One arm of an 8:1 pantograph copies the motion of a 224 mm hand lever to a tool stage. It hangs from a pivot with a 6 mm shaft and carries, 28 mm to one side, the 4 mm shank of an upright stud with the stage's ball joint, and 24 mm to the other, in the same line, the 4 mm shaft of a tie bar that keeps it parallel to the lever. Above it, both shafts' bearings end in one level plane, with inner rings of 8.5 mm outside diameter at the pivot and 5.6 mm at the tie bar, to which it is clamped while the outer rings turn. When the hand pushes the lever against its stop with 30 N, the ball joint sees 240 N in any direction. The machine stands indoors, and 100 arms are needed a year.

Three holes in line, 24 and 28 mm from the pivot, are the function of this arm: 28 mm is an eighth of the hand lever's 224 mm. I mill it from 6061 bar, ream all three in one set-up and anodise it with the holes plugged, as the film would narrow them by about 0.01 mm.

The bar is 9 mm wide and 6 mm thick, but swells to 15 mm at the pivot. There an upward push at the ball bends it most, just where the 6 mm bore takes metal away: 240 x 28 / (9 x 6² / 6) = 124 MPa, less than half the yield strength. Without the swelling only 1.5 mm would be left on each side of the bore, and 373 MPa would bend it for good.

Two bosses, 1 mm high and as wide as the inner rings, carry the clamping force and keep the bar off the outer rings. The stud's hole is 3.98 mm, so its 4 mm shank is pressed in and cannot work loose as play at the tool.

The model, in FreeCAD:

```python
"""Short link."""

import FreeCAD as App
import Part
from FreeCAD import Vector

# bore, inner ring
BEARING_684 = (4, 5.6)
BEARING_696 = (6, 8.5)
PRESS = 0.02
RATIO = 8  # the hand moves eight times as far as the tool
LEVER_LENGTH = 224
TAIL_LENGTH = 24
LEVER_W = 9
LEVER_T = 6
LINK_GAP = 1
LEVER_EYE = 15
STUD_SHANK = 4


def lever_bar(length, rise):
    """A bar that swells round its pivot, with a boss of that rise there and another on its tail, for the tie bar."""
    half = LEVER_W / 2
    lower = [
        Vector(-TAIL_LENGTH, -half, 0),
        Vector(-LEVER_EYE, -half, 0),
        Vector(0, -LEVER_EYE / 2, 0),
        Vector(LEVER_EYE, -half, 0),
        Vector(length, -half, 0),
    ]
    upper = [Vector(p.x, -p.y, 0) for p in reversed(lower)]
    tip = Part.Arc(lower[-1], Vector(length + half, 0, 0), upper[0]).toShape()
    tail = Part.Arc(upper[-1], Vector(-TAIL_LENGTH - half, 0, 0), lower[0]).toShape()
    outline = Part.Wire(Part.makePolygon(lower).Edges + [tip] + Part.makePolygon(upper).Edges + [tail])
    bar = Part.Face(outline).extrude(Vector(0, 0, LEVER_T))

    for x, (bore, inner_ring), height in ((0, BEARING_696, rise), (-TAIL_LENGTH, BEARING_684, LINK_GAP)):
        bar = bar.fuse(Part.makeCylinder(inner_ring / 2, height, Vector(x, 0, LEVER_T))).removeSplitter()
        bar = bar.cut(Part.makeCylinder(bore / 2, LEVER_T + height, Vector(x, 0, 0)))
    return bar


link = lever_bar(LEVER_LENGTH / RATIO, LINK_GAP)
link = link.cut(Part.makeCylinder((STUD_SHANK - PRESS) / 2, LEVER_T, Vector(LEVER_LENGTH / RATIO, 0, 0)))

result = link
Part.show(result)
```
